A steel piston, 14 mm and polished, shuts the mouth of a hose coupling. An FFKM O-ring, 15 x 1.5 mm, is to seal it, but neither the piston nor the stream at over 5 m/s may touch the rubber. Design the ring that comes between them.

Everything is centred on the ring's middle plane. The groove in the steel nose is 17.3 mm in diameter and 3.5 wide, closed on both sides, with a 14.3 mm mouth through which ring and O-ring must be fitted together. The piston has a 20° lead-in from 13.2 mm. It leaves the ring completely and comes back at each coupling, with about 40 N to spare for entering and 34 N at the end.

Pressure is 64 bar from one side, or vacuum. Media are acetone, glycol coolant and mild alkali at -15 to 130 °C. It is renewed on site; 500 a year are needed.

PTFE stands all these media, slides dry on polished steel and bends far enough to be folded into a closed groove. At 500 a year I turn it from rod and part it off in one set-up.

The ring is an endless channel, open outward: 17.2 mm outside and 3.4 wide, with 0.05 mm of play a side in the groove. The O-ring lies in a channel 2 mm wide with its floor at 15 mm, between side walls of 0.7 mm. The steel groove closes it from outside.

The bore is 13.95 mm, so the floor is about 0.5 mm thick. That is thin enough for the O-ring, squeezed by 25%, to press it onto the piston. Both ends of the bore widen at 20° to 14.3 mm, so the returning piston meets no edge. I estimate 23 N to enter and 14 N of drag, both to be tested. At -15 °C ordinary FFKM is about at its cold limit and springs back slowly, so both forces, and whether the ring seals on the returned piston, are to be tested there too. If it leaks, the O-ring must be of a low-temperature FFKM.

The model, in build123d:

```python
"""Support ring."""

from math import radians, tan
from build123d import *

GLAND_EDGE = 0.15
LEAD_IN = 20
VALVE_RING_D = 15
GLAND_D = 17.3
GLAND_W = 3.5
CHANNEL_W, SUPPORT_PLAY, SUPPORT_GRIP = 2, 0.1, 0.05  # the endless support ring shuts the O-ring in
HEAD_D = 14
HEAD_PLAY = 0.3
MOUTH_D, SEAL_D = HEAD_D + HEAD_PLAY, HEAD_D - SUPPORT_GRIP
SUPPORT_D, SUPPORT_W = GLAND_D - SUPPORT_PLAY, GLAND_W - SUPPORT_PLAY


def run(large, small, angle):
    """Length of a cone between two diameters."""
    return (large - small) / 2 / tan(radians(angle))


def both_ends(half):
    """An outline, carried on by its mirror image about z = 0."""
    return [*half, *((d, -z, *radius) for d, z, *radius in half[::-1])]


SUPPORT_BORE = both_ends([(MOUTH_D, SUPPORT_W / 2), (SEAL_D, SUPPORT_W / 2 - run(MOUTH_D, SEAL_D, LEAD_IN))])
SUPPORT_RIM = both_ends([(SUPPORT_D - 2 * GLAND_EDGE, SUPPORT_W / 2), (SUPPORT_D, SUPPORT_W / 2 - GLAND_EDGE)])


def section(*corners):
    """Half section of a turned shape about z."""
    with BuildSketch(Plane.XZ) as half:
        with BuildLine():
            Polyline([(d / 2, z) for d, z, *_ in corners], close=True)
        make_face()
        for d, z, *radius in corners:
            if radius:
                fillet(half.vertices().sort_by_distance((d / 2, z))[0], *radius)
    return half.sketch


def ring(inner, outer, z, width):
    """Half section of a plain ring or groove."""
    return section((inner, z), (outer, z), (outer, z + width), (inner, z + width))


with BuildPart() as support:
    revolve(section(*SUPPORT_BORE, *SUPPORT_RIM[::-1]), Axis.Z)
    revolve(ring(VALVE_RING_D, SUPPORT_D, -CHANNEL_W / 2, CHANNEL_W), Axis.Z, mode=Mode.SUBTRACT)

result = support.part
```
